The shin tube of an artificial leg has to be held in the knee's cast frame, and released by the dealer whenever he changes its length. This part does the holding.

Datum: the frame's underside, on the tube's axis. The frame has a 39 mm bore, 41 mm deep, ending in a shoulder that stops both tube and clamp. At the rear, a slot 25 mm wide and 12 mm high opens the bore to the outside; nothing limits the room behind it. A 9.5 mm passage lets a key in from the left, 24.5 mm behind the axis and 5.75 mm up. The casting itself must not be flexed.

The tube is aluminium, 33.94 mm outside with a 2.5 mm wall.

It passes on 1470 N, 209 N m of bending and 50 N m of twist. Rain and grit reach it from below. One per leg, 1,000 legs a year.

A casting that may not flex needs a separate springy part inside it. This is a 7075-T6 collar, 34 mm inside, 38.9 outside and 41 long, turned from bar and bonded into the frame.

Only its lower rear part moves. A 1.5 mm cross cut, 15 mm up, runs from 4 mm behind the axis to the rear, and a slit meets it from below. That frees two jaws. The ring above, 24.5 mm high, and the front wall stay bonded and carry the bending.

The lug is left from a turned ring: 16 mm wide and 11.5 high, so it fits the frame's slot, with R12 roots that lead the pull into the thin wall. Its M5 screw lines up with the key's passage. At 7 N m it pulls with about 7 kN. The jaws wrap 2.7 rad of the tube and press it onto the front wall with 1.9 times that pull. With a friction of 0.15 this could hold 0.15 × (2.7 + 1.9) × 7 kN × 17 mm = 82 N m before the effort of bending the jaws, against 50 N m.

The part in CadQuery (millimetres):

```python
"""Tube clamp. Bonded into the frame, all but the two jaws under the cross cut, which the pinch screw draws onto the tube.

The tube's axis is the z axis, and the frame's underside lies at z = 264; x is to the left, y to the rear, z up.
"""

import cadquery as cq

LUG_H, LUG_HALF, LUG_RING_D, LUG_ROOT = 11.5, 8, 60, 12
PINCH_OUT = 24.5
SLIT = 1.5
SAW_D = 44
SAW_OUT = 35.5
FRAME_FOOT = 264
CLAMP_D = 39
CLAMP_CUT = 279
CLAMP_WEB = 4
CLAMP_SAW = 268
COLLAR_D = CLAMP_D - 0.1
TUBE_D = 34
TUBE_TOP = 305


def pinch_lug(collar, foot, side):
    """The lug of a split clamp: what is left of a turned ring between two flats, whose long roots lead the screw's pull into the collar."""
    ring = (
        cq.Workplane("XY", origin=(0, 0, foot))
        .circle(LUG_RING_D / 2)
        .circle(19)
        .extrude(LUG_H)
        .edges(cq.selectors.RadiusNthSelector(-1))
        .fillet(3)
    )
    flats = (
        cq.Workplane("XY", origin=(0, side * LUG_RING_D / 2, foot - 1))
        .rect(2 * LUG_HALF, LUG_RING_D)
        .extrude(LUG_H + 2)
    )
    plan = (
        cq.Workplane("XY", origin=(0, 0, foot - 1))
        .circle(collar / 2)
        .extrude(LUG_H + 2)
        .union(flats)
        .edges("|Z")
        .filter(lambda e: collar / 4 < side * e.Center().y < LUG_RING_D / 2)
        .fillet(LUG_ROOT)
    )
    return ring.intersect(plan)


def pinch_holes(foot, side):
    """Spot face, clearance hole and thread of a clamp's M5 screw."""
    y, z = side * PINCH_OUT, foot + LUG_H / 2
    spot_face = cq.Workplane("YZ", origin=(LUG_HALF + 6, y, z)).circle(9 / 2).extrude(-6.2)
    clearance = cq.Workplane("YZ", origin=(LUG_HALF - 0.2, y, z)).circle(5.5 / 2).extrude(-(LUG_HALF - 0.2))
    thread = cq.Workplane("YZ", origin=(0, y, z)).circle(5 / 2).extrude(-(LUG_HALF + 2))
    return spot_face, clearance, thread


def saw_cut(z, side):
    """The slit that a disc saw leaves in a clamp."""
    return cq.Workplane("YZ", origin=(0, side * SAW_OUT, z)).circle(SAW_D / 2).extrude(SLIT / 2, both=True)


r, bore = COLLAR_D / 2, TUBE_D / 2
part = (
    cq.Workplane("XZ")
    .polyline([
        (bore + 0.6, FRAME_FOOT), (r, FRAME_FOOT), (r, TUBE_TOP - 0.5),
        (r - 0.5, TUBE_TOP), (bore, TUBE_TOP), (bore, FRAME_FOOT + 0.6),
    ])
    .close()
    .revolve(360, (0, 0, 0), (0, 1, 0))
    .union(pinch_lug(COLLAR_D, FRAME_FOOT, 1))
    .cut(cq.Workplane("XY", origin=(0, CLAMP_WEB + 20, CLAMP_CUT + SLIT / 2)).box(60, 40, SLIT))
    .cut(saw_cut(CLAMP_SAW, 1))
)
for hole in pinch_holes(FRAME_FOOT, 1):
    part = part.cut(hole)

result = part
```
